The condenser of an air-cooled chiller stands behind a drop-down door. The door needs an air grille that keeps fingers off the sharp fins. Sizes in mm; x from the door's middle, z from the floor.

- Opening in the door frame: cut side edges at x = ±218.2; flanges at z = 126 and z = 505 that run 10 back from the door's face. The frame is 1.2 mm low-carbon steel, coated together with the grille.
- The grille's face is flush with the door's.
- Behind it, the cabinet's intake spans x = ±212 and z = 130 to 502. Holes outside that area pass no useful air.
- Air: 0.37 m³/s inward, at no more than 7.5 m/s through the holes.
- Once a month the door is lowered to the floor and the dust is vacuumed out.
- It carries only its own weight.
- 300 a year.

I need many small holes inside the intake's outline. 47 x 41 holes of 6 mm at 9 mm pitch make 1,927, with 3 mm of steel between them. Their outer edges lie at x = ±210 and z = 132 to 498, all in front of the intake. They open 1,927 × 28.3 mm² = 0.054 m², so the air passes at 0.37 / 0.054 = 6.8 m/s. That still costs the fan some pressure.

The sheet is 1.2 mm DC01 from the turret punch, one hit a hole; a laser would have 36 m of edge to cut. It is levelled after punching and then folded.

Flanges of 10 mm on all four edges stiffen it and match those of the opening. At 434 x 378 mm it has 1.2 mm at each side. It stands on the lower flange, and the 1 mm left above takes up the scatter of the four bends in grille and frame. It is tacked in, then powder coated with the door.

The model, in CadQuery:

```python
"""Grille. Here y is the height above the floor, the brief's z; z points forward out of the door, whose face lies at z = 1.2."""

import cadquery as cq

SHEET = 1.2
CORNER_GAP, SEAM = 0.2, 1
WINDOW_HALF = 217
GRILLE_Z = (126, 505)
GRILLE_DEPTH = 10
GRILLE_FOLDED = (GRILLE_Z[0], GRILLE_Z[1] - SEAM)  # it stands on the door's lower flange, and the seam above takes the scatter of four bends
GRILLE_HOLE, GRILLE_PITCH, GRILLE_COUNT = 6, 9, (47, 41)


def flange(plane, length, t, height, lap):
    """A flange bent along the normal of the plane, whose x points out and y along the leg.
    Its leg runs on by lap to close the corners."""
    bend = (
        cq.Workplane(plane)
        .moveTo(-3 * t, 0)
        .lineTo(-2 * t, 0)
        .tangentArcPoint((0, 2 * t), relative=False)
        .lineTo(0, height)
        .lineTo(-t, height)
        .lineTo(-t, 2 * t)
        .tangentArcPoint((-2 * t, t), relative=False)
        .lineTo(-3 * t, t)
        .close()
        .extrude(length / 2, both=True)
    )
    leg = (
        cq.Workplane(plane)
        .center(-t / 2, height / 2 + t)
        .rect(t, height - 2 * t)
        .extrude(length / 2 + lap, both=True)
    )
    return bend.union(leg)


middle = sum(GRILLE_FOLDED) / 2
width = 2 * WINDOW_HALF - 4 * SHEET
depth = GRILLE_FOLDED[1] - GRILLE_FOLDED[0] - 4 * SHEET

flat = cq.Workplane("XY", origin=(0, middle, 0)).rect(width, depth).extrude(SHEET)

# left and right cover the edges of near and far
right = flange(
    cq.Plane((WINDOW_HALF, middle, SHEET), (1, 0, 0), (0, 1, 0)),
    depth, SHEET, GRILLE_DEPTH, 2 * SHEET,
)
far = flange(
    cq.Plane((0, GRILLE_FOLDED[1], SHEET), (0, 1, 0), (-1, 0, 0)),
    width, SHEET, GRILLE_DEPTH, SHEET - CORNER_GAP,
)
left = right.mirror("YZ")
near = far.mirror("XZ", (0, middle, 0))

grille_holes = (
    cq.Workplane("XY", origin=(0, middle, -1))
    .rarray(GRILLE_PITCH, GRILLE_PITCH, *GRILLE_COUNT)
    .circle(GRILLE_HOLE / 2)
    .extrude(SHEET + 2)
)

result = flat.union(left).union(right).union(near).union(far).cut(grille_holes)
```
